- Job: the lower clamping plate of a racing quadcopter's frame. It holds four arm roots and carries the battery pack beneath.
- Datum: craft centre, x to the left, y aft.
- Arm bolts, M3 with 5.7 mm heads on the underside: (±15.25, ±15.25) and (±18.4, ±23.1).
- Arm roots, 4 mm thick, lie on the upper face, under a second plate. They butt on x = 0 from |y| = 10.5 to 25.
- Two loose keys lie between the roots and must not drop out. They cover |x| up to 8.5 and |y| from 13.5 to 19.5.
- A 20 mm strap crosses the upper face sideways within |y| = 10.5 and goes down round the pack.
- Loads: the strap pulls down with 12 N at full thrust; each arm brings 8.5 N of lift at (±65.4, ±82.2).
- Outdoors, dry; low mass matters. Carbon-fibre sheet is not available.
- 2,000 a year.

The plate is flat and full of holes, so I rout it from 2 mm phenolic laminate, which is light and needs no tool of its own.

The outline, 48 × 58 mm, follows the eight bolts. Their 3.2 mm holes keep at least 2.4 mm of sheet outside them, and every head bears fully. Between the arms the sides draw in to 33 mm, where only the strap crosses.

A 14 mm hole in the middle saves mass. Its edge lies 7 mm from the centre, well inside the keys, which begin at 13.5 mm, so the plate still closes their pockets.

Beside that hole 19 mm of width remains. The strap bends it with 12 × 30.5/4 = 92 N·mm, or 7 MPa. Each pair of arms adds 2 × 8.5 × 82 = 1,400 N·mm, which the two plates carry as a pull and a push at least 4 mm apart: at most 350 N over 38 mm², or 9 MPa. The sheet bears about 100.

The model, in CadQuery:

```python
"""Bottom plate."""

import math
import cadquery as cq

ARM_ANGLE = 51.5  # from the lateral axis
BOLT_R = 29.5  # centre to the outer arm bolt
STACK = 30.5  # square of the standard 30.5 x 30.5 M3 board pattern
M3_CLEAR = 3.2
BOTTOM_T = 2
BUTT_Y = 25  # left and right roots butt on the centre line as far as this
WINDOW_D = 14  # lightening hole in the bottom plate


def on_arm(along, across=0):
    """A place on the rear left arm, in the frame's x and y; across counts toward the centre line."""
    a = math.radians(ARM_ANGLE)
    return along * math.cos(a) - across * math.sin(a), along * math.sin(a) + across * math.cos(a)


QUARTERS = [(1, -1), (-1, -1), (-1, 1), (1, 1)]  # front left, front right, rear right, rear left
BOLT_X, BOLT_Y = on_arm(BOLT_R)
STACK_HOLES = [(sx * STACK / 2, sy * STACK / 2) for sx, sy in QUARTERS]
BOLT_HOLES = [(sx * BOLT_X, sy * BOLT_Y) for sx, sy in QUARTERS]
BOTTOM_EDGE = [(6, BUTT_Y, 6), (17, 29.3, 2), (24.6, 23.2, 2), (16.5, 9.5, 4)]


def both_sides(half):
    return half + [(-x, y, r) for x, y, r in reversed(half)]


def both_ends(half):
    return half + [(x, -y, r) for x, y, r in reversed(half)]


corners = both_sides(both_ends(BOTTOM_EDGE))
plate = cq.Workplane("XY").polyline([(x, y) for x, y, _ in corners]).close().extrude(BOTTOM_T)
for x, y, radius in corners:
    plate = plate.edges(cq.selectors.NearestToPointSelector((x, y, BOTTOM_T / 2))).fillet(radius)

result = (
    plate.faces(">Z")
    .workplane(origin=(0, 0, 0))
    .pushPoints(STACK_HOLES + BOLT_HOLES)
    .hole(M3_CLEAR)
    .pushPoints([(0, 0)])
    .hole(WINDOW_D)
)
```
